A stepper motor needs 200,000 front caps a year to carry its front bearing and bolt it to a machine. Measured from the core's front face, the core is 42 mm square with corners ground to a 50 mm circle, its bore is filled by the rotor to 0.2 mm past the face, the 16 mm bearing lies from 2.5 to 7.5 mm with an inner ring that must turn freely, as must the 5 mm shaft that runs out through the cap, and the winding, 4.6 mm high, fills a 37.8 mm octagon round a 27.8 mm opening. The machine wants a 22 mm pilot 2 mm high and M3 threads on a 31 mm square for screws reaching 4 mm in, while the motor's own M3 screws enter the same holes by 3.3 mm from behind with 1,000 N each; the bearing brings 54 N sideways and 26 N forwards, and the mounting face may lie 8.5 mm from the core at most.

Two sets of screws share each hole: 3.3 + 4 = 7.3 mm. An 8 mm cap holds both with 0.7 mm between their tips.

The rotor blocks the bore, so the cap has to centre on the core's corners. Four lugs, 1.8 mm long and bored to 50.02 mm, reach over them. They are turned in one chucking with the 16.01 mm bearing seat, because any offset between the two moves the rotor sideways.

The seat ends in a shoulder at 7.5 mm. Inside 13 mm diameter it is cut 0.4 mm deeper, so only the outer ring touches.

Die-cast A380 gives the octagonal winding cavity, 5.4 mm deep, and the 23 mm bearing boss without cutting. Turning then finishes the pilot and the faces, and the holes are drilled and tapped. A recess 0.5 mm deep surrounds the pilot.

Straight walls on the lugs, 2.2 mm high as cast, would drag in the die. They are cast with a taper of 1° towards the lugs' tips, which takes 0.04 mm off each side.

The model, in CadQuery:

```python
"""Front cap."""

from math import cos, radians, tan
import cadquery as cq

HOLE_SQUARE = 31
SCREW_D = 3
PILOT_D, PILOT_H = 22, 2
CAP_W, CAP_CHAMFER, CAP_BLEND = 42.2, 4, 2.5
CAP_DRAFT, CORE_DRAFT = 1, 3  # outer walls, cored walls
STOCK = 0.4  # cast on for turning
LEAD_IN, EDGE_BREAK = 0.3, 0.15
SHAFT_HOLE_D = 8.5
CAVITY_AF, CAVITY_R = 38.6, 2  # octagonal room for the coil ends
CAST_FILLET = 0.5
SEAT_D = 16.01  # 16 H7 for a 625 bearing
FRONT_H = 8
LUG_H, LUG_GAP = 1.8, 28.5
REGISTER_D = 50.02  # 50 H7: centres the cap on the core's corners, which are ground to 50 h5 and bare under the lugs
RECESS_D, RECESS_DEPTH = 33, 0.5
PILOT_RELIEF = 0.2  # the pilot runs on below the mounting face
COUNTERSINK_D = 3.6
FRONT_CAVITY_DEPTH = 5.4
FRONT_BOSS_D = 23
SHOULDER_D, SHOULDER_RELIEF = 13, 0.4  # only the outer ring bears on the cap
POLES = 8
ROTOR_LEAD = 0.2  # the rotor's end, past the core's front face
SPACER_H = 2.3
BEARING_W = 5
FRONT_BOSS_Z = ROTOR_LEAD + SPACER_H - LEAD_IN  # this and the next from the core's front face
FRONT_SEAT_Z = ROTOR_LEAD + SPACER_H + BEARING_W
POLE_PITCH = 360 / POLES
HALF_POLE = POLE_PITCH / 2
SCREW_XY = [(x * HOLE_SQUARE / 2, y * HOLE_SQUARE / 2) for x, y in ((1, 1), (-1, 1), (-1, -1), (1, -1))]


def slope(height, angle):
    return height * tan(radians(angle))


def octagon(across, corner):
    radius = across / 2 / cos(radians(HALF_POLE))
    return cq.Sketch().regularPolygon(radius, POLES, HALF_POLE).vertices().fillet(corner).reset()


def ring(points):
    """A half section, given as (radius, z), revolved about z."""
    return cq.Workplane("XZ").polyline(points).close().revolve(360, (0, 0), (0, 1))


def cap_outline():
    return (
        cq.Sketch()
        .rect(CAP_W, CAP_W)
        .vertices()
        .chamfer(CAP_CHAMFER)
        .reset()
        .vertices()
        .fillet(CAP_BLEND)
        .reset()
    )


def front_casting():
    """The front cap's casting, solid at the bore. z = 0 is its seat on the core, and the parting."""
    top, floor = FRONT_H + STOCK, FRONT_H - RECESS_DEPTH
    pilot, pilot_top, boss_end = PILOT_D / 2 + STOCK, FRONT_H + PILOT_H + STOCK, FRONT_BOSS_Z - STOCK
    boss = FRONT_BOSS_D / 2
    casting = cq.Workplane().placeSketch(cap_outline()).extrude(top, taper=CAP_DRAFT)

    # corner lugs, built upwards with draft on every wall and mirrored down
    lug, gap = LUG_H + STOCK, LUG_GAP / 2
    lean = slope(lug, CAP_DRAFT)
    lugs = cq.Workplane().placeSketch(cap_outline()).extrude(lug, taper=CAP_DRAFT)
    for plane in ("XZ", "YZ"):
        lugs = lugs.cut(
            cq.Workplane(plane)
            .polyline([(-gap, 0), (gap, 0), (gap + lean, lug), (-gap - lean, lug)])
            .close()
            .extrude(CAP_W, both=True)
        )
    casting = casting.union(lugs.mirror("XY"))

    # coil cavity, with the bearing boss in it
    cavity = (
        cq.Workplane(origin=(0, 0, -STOCK))
        .placeSketch(octagon(CAVITY_AF, CAVITY_R))
        .extrude(FRONT_CAVITY_DEPTH + STOCK, taper=CORE_DRAFT)
        .cut(ring([(0, boss_end), (boss - slope(FRONT_CAVITY_DEPTH - boss_end, CORE_DRAFT), boss_end), (boss, FRONT_CAVITY_DEPTH), (0, FRONT_CAVITY_DEPTH)]))
        .faces(">Z")
        .edges()
        .fillet(CAST_FILLET)
    )
    casting = casting.cut(cavity)

    # Recess and pilot
    return casting.cut(
        ring([(0, floor), (RECESS_D / 2 - RECESS_DEPTH, floor), (RECESS_D / 2 + STOCK, top), (0, top)])
    ).union(
        ring([(0, floor), (pilot + EDGE_BREAK, floor), (pilot, floor + EDGE_BREAK), (pilot - slope(pilot_top - floor, CORE_DRAFT), pilot_top), (0, pilot_top)])
    )


def front_inner_profile():
    """What is turned from the core's side, as (radius, z): lug tops, register, seat, bearing seat and shaft hole."""
    register, seat, hole, relief = REGISTER_D / 2, SEAT_D / 2, SHAFT_HOLE_D / 2, FRONT_SEAT_Z + SHOULDER_RELIEF
    lugs = [(register + LEAD_IN, -LUG_H), (register, LEAD_IN - LUG_H), (register, 0)]
    bearing = [(seat + LEAD_IN, FRONT_BOSS_Z), (seat, FRONT_BOSS_Z + LEAD_IN), (seat, FRONT_SEAT_Z), (SHOULDER_D / 2, FRONT_SEAT_Z), (SHOULDER_D / 2 - SHOULDER_RELIEF, relief), (hole, relief)]
    return lugs, bearing


def front_outer_profile():
    """What is turned from the shaft's side, as (radius, z): the shaft hole's edge and the pilot."""
    hole, pilot, top = SHAFT_HOLE_D / 2, PILOT_D / 2, FRONT_H + PILOT_H
    return [(hole, top - EDGE_BREAK), (hole + EDGE_BREAK, top), (pilot - EDGE_BREAK, top), (pilot, top - EDGE_BREAK), (pilot, FRONT_H - PILOT_RELIEF)]


lugs, bearing = front_inner_profile()
outer, clear, groove = front_outer_profile(), (FRONT_BOSS_D + CAVITY_AF) / 4, (PILOT_D + RECESS_D) / 4
cap = front_casting().cut(
    ring([(0, -CAP_W), (CAP_W, -CAP_W), (CAP_W, -LUG_H), *lugs, (clear, 0), (clear, FRONT_BOSS_Z), *bearing, *outer,
          (groove, FRONT_H - PILOT_RELIEF), (groove, FRONT_H), (CAP_W, FRONT_H), (CAP_W, CAP_W), (0, CAP_W)])
)

# M3 through: mounting screws in front, tie screws behind
result = (
    cap.copyWorkplane(cq.Workplane(origin=(0, 0, FRONT_H)))
    .pushPoints(SCREW_XY)
    .cskHole(SCREW_D, COUNTERSINK_D, 90)
)
```
